On top of a concrete barrier, a hollow steel bracket backs the end of a guardrail. This part closes the bracket's upstream side, so that a vehicle's overhanging bodywork slides up and over it instead of catching.

Distances are from the middle of the bracket's flat top, heights from the concrete.

- It rests on the sloping edges of the bracket's two sides, 150 mm apart over their outer faces. Their line runs from 75 mm out and 141 mm up to 243 mm out and 0 up.
- The bracket is 6 mm mild steel. Its flat top ends at 75 mm out.
- An M16 anchor stands underneath, on the centreline, 125 mm out. With this part fixed for good, an 18 mm drill, a 30 mm washer and a 36 mm socket must still reach it from straight above.
- Crash loads may bend it permanently.
- Road salt, 15 years without painting.
- 2,000 a year.

A flat plate does the job: the two edges it rests on lie in one plane, at atan(141/168) = 40 degrees. Its length is √(168² + 141²) = 219 mm, and its 150 mm width ends flush with the bracket's sides, ready for a weld along each edge.

I use the bracket's own 6 mm mild steel, S235, so both weld alike and can be cut from one stock plate. It is laser-cut with square ends. Set at 40 degrees, the upper end leaves an open groove against the flat top, which the weld fills.

The access hole is 60 mm across. Seen from above, slope and thickness shrink it to 60 × cos 40° − 6 × sin 40° = 42 mm, enough for the 36 mm socket; a 50 mm hole would leave 34 mm. Its centre lies 63 mm down the plate, which puts it over the anchor at mid-thickness.

The welded bracket is hot-dip galvanised, and the hole also lets zinc in and out.

The model, in FreeCAD:

```python
"""Short ramp, drawn flat. Its origin is the middle of its upper end, on the underside; x runs down the slope."""

import FreeCAD as App
import Part
from FreeCAD import Vector
from math import atan2, cos, degrees, hypot, sin

BRACKET_W = 150
BRACKET_H = 147
BRACKET_TOP = 150
PLATE_T = 6
SHORT_RUN = 168
ACCESS_D = 60
TOP_ANCHOR_X = (-125, 170)


def ramp_sizes(run, anchor_x):
    """Length and slope of a ramp, and how far down it the hole lies that stands over the anchor."""
    slope = atan2(BRACKET_H - PLATE_T, run)
    return hypot(run, BRACKET_H - PLATE_T), degrees(slope), (abs(anchor_x) - BRACKET_TOP / 2 - PLATE_T / 2 * sin(slope)) / cos(slope)


SHORT_RAMP = ramp_sizes(SHORT_RUN, TOP_ANCHOR_X[0])
length = SHORT_RAMP[0]
hole = SHORT_RAMP[2]

plate = Part.makeBox(length, BRACKET_W, PLATE_T, Vector(0, -BRACKET_W / 2, 0))
plate = plate.cut(Part.makeCylinder(ACCESS_D / 2, PLATE_T + 2, Vector(hole, 0, -1)))

result = plate
Part.show(result)
```
